- One wall of a humanoid robot's chest frame; it carries the shoulder drive. The left and right walls face opposite ways.
- Heights are from the underside of the chest's floor plate, y from the shoulder axis.
- Shoulder drive: axis at 197. An 84 mm flange lies on the outer face, a 71.84 mm body passes inward. Six M3 screws on a 78 mm circle reach 6 mm past the flange.
- Floor plate, 10 mm thick: three M5 screws at height 5, y = −36, 0, 36.
- Top plate, 10 mm thick and 60 mm deep, top at 250: two M4 screws at height 245, y = ±14.
- Front and rear panels at y = ±58: M3 screws at heights 71 and 168.
- Outer cover: M3 screws at heights 30 and 142, 12 mm behind the axis.
- Load: 57 N m at most about the shoulder axis, and 69 N m bending the wall sideways. The drive that lifts the arm sideways gives 57 N m, but its axis lies 124 mm outside the wall, so the 93 N at the outstretched hand add 12 N m.
- 200 a year.

One part can serve both sides if it is the same front to back. Only the outer cover's screws are off centre, so I tap them at both y = 12 and y = −12. That costs two spare threads and saves a second part.

It is an 8 mm plate of 6061, milled from its outer face. The panels screw into its edges, where an M3 thread leaves 2.5 mm on either side. The shoulder drive's M3 screws find 6 mm of thread in the plate itself.

A window of 68 x 88 mm below the drive takes out about 130 g and leaves two strips 24 mm wide. If they alone took the 69 N m sideways, they would bend at 69,000 / 512 = 135 MPa, which 6061-T6 stands.

From just below the shoulder axis upward, the outline narrows from 116 to 60 mm to meet the top plate. The heads of the floor and top screws are sunk, so nothing stands out under the cover.

CAD program (CadQuery, mm):

```python
"""Chest side. Both sides are alike; it carries the shoulder pitch module.
Drawn as the left wall, with x from the robot's middle; the floor plate's underside is at z = 54."""

import cadquery as cq

LEAD_IN = 0.4  # chamfer on seats and spigots
SHOULDER_Z = 251
FLOOR_Z, FLOOR_T, FRAME_X, FRAME_T, FRAME_Y, FRAME_TOP, TOP_HALF = 54, 10, 86, 8, 58, 304, 30
PANEL_EARS = (125, 222)
BODY = 72  # the shoulder pitch module's seat
MOUNT_PCD = 78

inside = cq.Workplane("YZ", origin=(FRAME_X, 0, 0))
outside = cq.Workplane("YZ", origin=(FRAME_X + FRAME_T, 0, 0))
shoulder = cq.Workplane("YZ", origin=(FRAME_X + FRAME_T, 0, SHOULDER_Z))

side = (
    inside.polyline([
        (FRAME_Y, FLOOR_Z - 2), (FRAME_Y, SHOULDER_Z - 8), (TOP_HALF, FRAME_TOP),
        (-TOP_HALF, FRAME_TOP), (-FRAME_Y, SHOULDER_Z - 8), (-FRAME_Y, FLOOR_Z - 2),
    ])
    .close()
    .extrude(FRAME_T)
)
side = side.edges("|X").edges(">>Z[1]").fillet(20)
side = side.edges("|X").edges("<Z").fillet(3)
side = side.edges("|X").edges(">Z").fillet(6)

window = inside.center(0, 140).rect(68, 88).extrude(FRAME_T).edges("|X").fillet(12)
side = side.cut(window)

# shoulder pitch module: seat with its lead-in, and mounting threads
side = side.copyWorkplane(shoulder).hole(BODY)
side = side.faces(">X").edges(cq.selectors.RadiusNthSelector(-1)).chamfer(LEAD_IN)
side = side.copyWorkplane(shoulder).polarArray(MOUNT_PCD / 2, 0, 360, 6).hole(3)

# floor and top screws, with 3 and 3.5 mm left under the heads
side = (
    side.copyWorkplane(outside)
    .pushPoints([(y, FLOOR_Z + FLOOR_T / 2) for y in (-36, 0, 36)])
    .cboreHole(5.5, 9.5, FRAME_T - 3)
)
side = (
    side.copyWorkplane(outside)
    .pushPoints([(y, FRAME_TOP - FRAME_T / 2 - 1) for y in (-14, 14)])
    .cboreHole(4.5, 7.5, FRAME_T - 3.5)
)

# panel fixings: blind M3 threads, with the tap drill going further
ears = [(0, z) for z in PANEL_EARS]
panel_holes = (
    cq.Workplane("XZ", origin=(FRAME_X + FRAME_T / 2, -FRAME_Y, 0))
    .pushPoints(ears).circle(2.5 / 2).extrude(-8)
    .pushPoints(ears).circle(3 / 2).extrude(-7)
)
side = side.cut(panel_holes).cut(panel_holes.mirror("XZ"))

# insert screws
side = (
    side.copyWorkplane(outside)
    .pushPoints([(y, z) for y in (-12, 12) for z in (84, 196)])
    .hole(3)
)

result = side
```
